In a machine that ties bundles with 1.5 mm fabric-covered rubber cord, this jaw clamps two strands against the bill of a turning hook, while wet, gritty cord slides over it; 300 are needed a year. From its 2.5 mm pivot pin, which crosses a 3.2 mm slot in the hook, the bill's flat underside is 4.5 mm above and the slot's floor 6 mm below, and a 2.25 mm deep recess in the bill starts 17.9 mm ahead and runs out at the tip. A 4 mm high roller on a 3 mm pin, 14.1 mm behind the pivot and with its top 15 mm below, is pushed outward by a cam to open the jaw 22°, then inward by a presser with 36 to 62 N; coiling strands must ride over it, the next strand must stay under the jaw's tip, and the knot must push the released jaw open.

Cord rubs on the jaw at every tie, so it is milled from stainless 420, hardened and polished. The blade is 3 mm thick, 0.1 mm clear of the slot on each side, and swells to a 5 mm boss that leaves 1 mm of wall round the roller pin's seat.

The roller's middle lies 17 mm below the pivot, so 36 N there gives 36 × 17 / 18.4 = 33 N at the barb. The clamping face drops 0.8 mm from barb to pivot. With cord in between, the jaw stands about 2.5° open, the face lies parallel to the bill, and both strands are pinched alike.

The 2 mm barb enters the recess with 0.25 mm to spare, so the force goes through the cord. Its 75° slope lets the knot push the jaw open. Behind the pivot the back slopes down and leads strands over the roller. Underneath, the slope eases from 24° to 11° near the tip, so the waiting strand doesn't slide off.

The model, in build123d:

```python
"""Knotter jaw. The origin lies on the hook's axis, 1.5 mm behind the pivot and 7 mm below it; the tip points to -Y and the bill lies above."""

from math import acos, atan2, cos, degrees, radians, sin, tan
from build123d import *

def polar(radius, angle, about=(0, 0)):
    return Vector(about) + Vector(radius * cos(radians(angle)), radius * sin(radians(angle)))


def heading(way):
    return degrees(atan2(way.Y, way.X))


END_PLAY = 0.1
QUENCH_R = 0.6  # inside corners of hardened pieces
BILL_Z = 11.5
JAW_T = 3
JAW_PIVOT, JAW_PIN_D, JAW_BOSS_D, JAW_TIP_Y = Vector(-1.5, 7), 2.5, 5, -21.6
JAW_BARB = 2
BARB_W = 1.2
BARB_SLOPE = 75  # once the presser is lifted, the knot pushes the jaw open by this slope and slides off
BARB_FOOT_Y, BARB_TOP = JAW_TIP_Y + BARB_W + JAW_BARB / tan(radians(BARB_SLOPE)), BILL_Z + JAW_BARB
CHIN_Y, CHIN_Z, CHIN_RISE = -18, 8, 0.7  # the jaw's underside flattens toward its tip, so that the standing strand doesn't slide off it
JAW_RELIEF = 0.8  # at the pivot: on a pinched strand the face lies parallel to the bill, and so pinches the other one too
JAW_ROLLER_Y = 12.6
JAW_ROLLER_Z = -12
JAW_ROLLER_H = 4
JAW_HEEL, ROLLER_SEAT_D, ROLLER_SEAT_L = JAW_ROLLER_Z + JAW_ROLLER_H + END_PLAY, 3, 5
UP = (0, 0, 1)
RIGHT = (1, 0, 0)
CUT = Mode.SUBTRACT
STANDING = (Align.CENTER, Align.CENTER, Align.MIN)


def at_x(x, p):
    return Vector(x, Vector(p).X, Vector(p).Y)


def seat(point, way):
    """The piece's Z points that way."""
    return Plane(Vector(point), z_dir=way).location


def outline(corners):
    """A polygon; a third number rounds that corner."""
    corners = [tuple(c) for c in corners]
    with BuildSketch() as sketch:
        Polygon(*[c[:2] for c in corners], align=None)
        for c in corners:
            if len(c) > 2 and c[2]:
                fillet(sketch.vertices().sort_by_distance((*c[:2], 0))[0], c[2])
    return sketch.sketch


def oblong(x0, x1, y0, y1, r=0):
    return outline([(x0, y0, r), (x1, y0, r), (x1, y1, r), (x0, y1, r)])


def wrapped(*circles):
    """The outline that a belt takes round circles (centre, radius), given anticlockwise."""
    circles = [(Vector(c), r) for c, r in circles]
    pairs = list(zip(circles, circles[1:] + circles[:1]))
    normals = [heading(b - a) - degrees(acos((ra - rb) / (b - a).length)) for (a, ra), (b, rb) in pairs]
    with BuildSketch() as sketch:
        with BuildLine():
            for k, ((a, ra), (b, rb)) in enumerate(pairs):
                before, after = normals[k - 1], normals[k]
                ThreePointArc(polar(ra, before, a), polar(ra, before + (after - before) % 360 / 2, a), polar(ra, after, a))
                Line(polar(ra, after, a), polar(rb, after, b))
        make_face()
    return sketch.sketch


def slab(sketch, z0, z1, mode=Mode.ADD, plane=Plane.XY):
    return extrude(plane.offset(z0) * sketch, z1 - z0, dir=plane.z_dir, mode=mode)


def peg(d, length, points, way, mode=Mode.ADD):
    with Locations(*[seat(p, way) for p in points]):
        Cylinder(d / 2, length, align=STANDING, mode=mode)


def drill(d, depth, points, way):
    peg(d, depth, points, way, CUT)


def jaw_plan():
    """A blade that swells to the roller's boss behind the hook's neck."""
    waist = JAW_ROLLER_Y - JAW_BOSS_D / 2
    return wrapped(((0, waist), JAW_T / 2), ((0, JAW_ROLLER_Y), JAW_BOSS_D / 2)) + oblong(-JAW_T / 2, JAW_T / 2, JAW_TIP_Y, waist)


def jaw_side(foot_r=QUENCH_R):
    """A barb at the tip, a face that pinches the strands against the bill, and a tail whose back lifts them over the roller."""
    boss, end = JAW_ROLLER_Y - JAW_BOSS_D / 2 - 0.1, JAW_ROLLER_Y + JAW_BOSS_D / 2 + 1
    return outline([(JAW_TIP_Y, BARB_TOP), (JAW_TIP_Y, CHIN_Z + CHIN_RISE, 1.5), (CHIN_Y, CHIN_Z, 2), (-5, 2.1, 3), (6.5, 2.1, 1.5), (boss, 0.4, 1.5), (boss, JAW_HEEL), (end, JAW_HEEL), (end, -3.8), (9, 4.4, 6),
                    (JAW_PIVOT.X, BILL_Z - JAW_RELIEF, 3), (BARB_FOOT_Y, BILL_Z, foot_r), (JAW_TIP_Y + BARB_W, BARB_TOP, QUENCH_R)])


with BuildPart() as piece:
    slab(jaw_side(), -JAW_BOSS_D, JAW_BOSS_D, plane=Plane.YZ)
    slab(jaw_plan(), JAW_HEEL, BARB_TOP, Mode.INTERSECT)
    drill(ROLLER_SEAT_D, ROLLER_SEAT_L, [(0, JAW_ROLLER_Y, JAW_HEEL)], UP)
    drill(JAW_PIN_D + 0.1, JAW_T, [at_x(-JAW_T / 2, JAW_PIVOT)], RIGHT)

result = piece.part
```
